On a dredging head, the housing of the auger's tail bearing needs a true seat on a folded and welded cheek of 4.8 mm 316 sheet. The cheek itself is neither flat nor exactly placed. Your piece is that seat, and it must lie in line with the seat of the auger's other bearing, on the opposite cheek.

Measured along the auger's axis, the seat's face lies 5.5 mm outside the cheek. The housing's barrel is 53.95 mm across, enters from outside and must be centred by your piece. Its flange is held by four M5 screws, equally spaced on a 66 mm circle, which reach about 5.7 mm past the seat's face. One of them lies 40° up from straight ahead, because they also set where the cover's own screws fall. The cheek has a 74 mm window behind you. Round the seat and its welds, a cover leaves an 89 mm circle free for the first 4 mm from the cheek, and 82.6 mm beyond.

Worst load: 1,000 N across the axis. It sits in sewage. Yearly need: 60.

The cheek can't be trusted for position, so the accuracy has to be made after welding. I laser cut a ring from 316 plate, weld it over the cheek's window, and only then face it to a nominal 5.5 mm, bore it and tap it. All this is set from the other bearing's seat, square to the auger's axis, and not from the cheek. Folds and weld pull no longer matter to the bearing.

The outside is 82 mm. That laps the 74 mm window by 4 mm all round, and leaves 3.5 mm for a fillet weld inside the 89 mm circle. Above the weld the cover clears the rim by only 0.3 mm all round, so a ring that was welded off centre is skimmed there to 82 mm, in the same setting as the bore.

The bore is 54 mm, 0.05 mm over the barrel, with a short lead-in to 55 mm so that the housing starts square. The M5 threads go right through. On their 66 mm circle they open into the window, so the screw ends run free, and each has the full 5.5 mm of thread.

The part in CadQuery (millimetres):

```python
"""Tail pad. The tail housing's seat and pilot.

z = 0 lies on the cheek, and z points outward. On the head, x points 40 degrees up from straight ahead.
"""

import cadquery as cq

TAIL_PAD = 5.5
TAIL_BORE = 54
TAIL_PAD_D = 82
BEARING_PCD = 66

pad = (
    cq.Workplane("XY")
    .circle(TAIL_PAD_D / 2)
    .circle(TAIL_BORE / 2)
    .extrude(TAIL_PAD)
    .faces(">Z")
    .edges(cq.selectors.RadiusNthSelector(0))
    .chamfer(0.5)
    .faces(">Z")
    .workplane()
    .polarArray(BEARING_PCD / 2, 0, 360, 4)
    .hole(5)
)

result = pad
```
